Fog leaves a robot through this outlet in its removable rear cover, in the rain. Taking the cover's outer face as zero and measuring inward along the outlet's axis, the cover is 3 mm thick with a 39 mm hole, and a fixed plate with a 33.3 mm hole, which must carry the outlet so that the cover pulls off backward without it, stands from 40 to 43 mm; inboard of the plate a soft hose of 32 mm bore is pushed on and clipped. A foam ring, 36 × 46 × 6 mm, closes the gap behind the cover and wants squeezing to 4 mm. The airflow is gentle, there is no other load, and 300 pieces are needed a year.

For 300 simple round pieces a mould isn't worth its price, so I turn the nozzle from ABS bar and bore it 25 mm right through.

Its steps follow the stack. The tip is 36 mm across, passes the cover's hole with 1.5 mm all round, and stands 3 mm proud, so that drops fall clear. A 46 mm flange, 3 mm thick, sits 4 mm behind the cover's inner face and presses the foam ring to just that.

Then comes a 38 mm body, whose shoulder bears on the plate, where it is bonded. The 33 mm end passes through the plate and leaves 22 mm for hose and clip, stretching the hose by a millimetre. Since nothing wider than 36 mm lies outside the foam, the cover slides straight off. All outer corners have small lead-ins.

CAD program (CadQuery, mm):

```python
"""Nozzle. Z = 0 is the tip's end, 3 mm outside the cover's outer face; Z points inward, toward the hose."""

import cadquery as cq

BACK = 153
SHEET = 3.04
POST = 20
FRONT_POST, REAR_POST = (-129, 130), (120, 155)
DECK_X = (FRONT_POST[0] + POST / 2, REAR_POST[0] - POST / 2)
MIST_HOSE = 32
NOZZLE_L = BACK + 3 - DECK_X[1] + 22
NOZZLE_STEPS = [(36, 10), (46, 3), (38, NOZZLE_L - 35 - SHEET), (MIST_HOSE + 1, 22 + SHEET)], [(25, NOZZLE_L)]


def contour(steps, way, edge=0.4):
    """Radius and height along a stepped outside (way 1) or bore (way -1), with a lead-in on every corner that stands out."""
    points, z = [], 0
    for k, (d, length) in enumerate(steps):
        first, last = (not 0 <= n < len(steps) or (d - steps[n][0]) * way > 0 for n in (k - 1, k + 1))
        points += [(d / 2 - way * edge, z), (d / 2, z + edge)] if first else [(d / 2, z)]
        z += length
        points += [(d / 2, z - edge), (d / 2 - way * edge, z)] if last else [(d / 2, z)]
    return points


outside, inside = NOZZLE_STEPS

result = (
    cq.Workplane("XZ")
    .polyline(contour(outside, 1) + contour(inside, -1)[::-1])
    .close()
    .revolve(360, (0, 0, 0), (0, 1, 0))
)
```
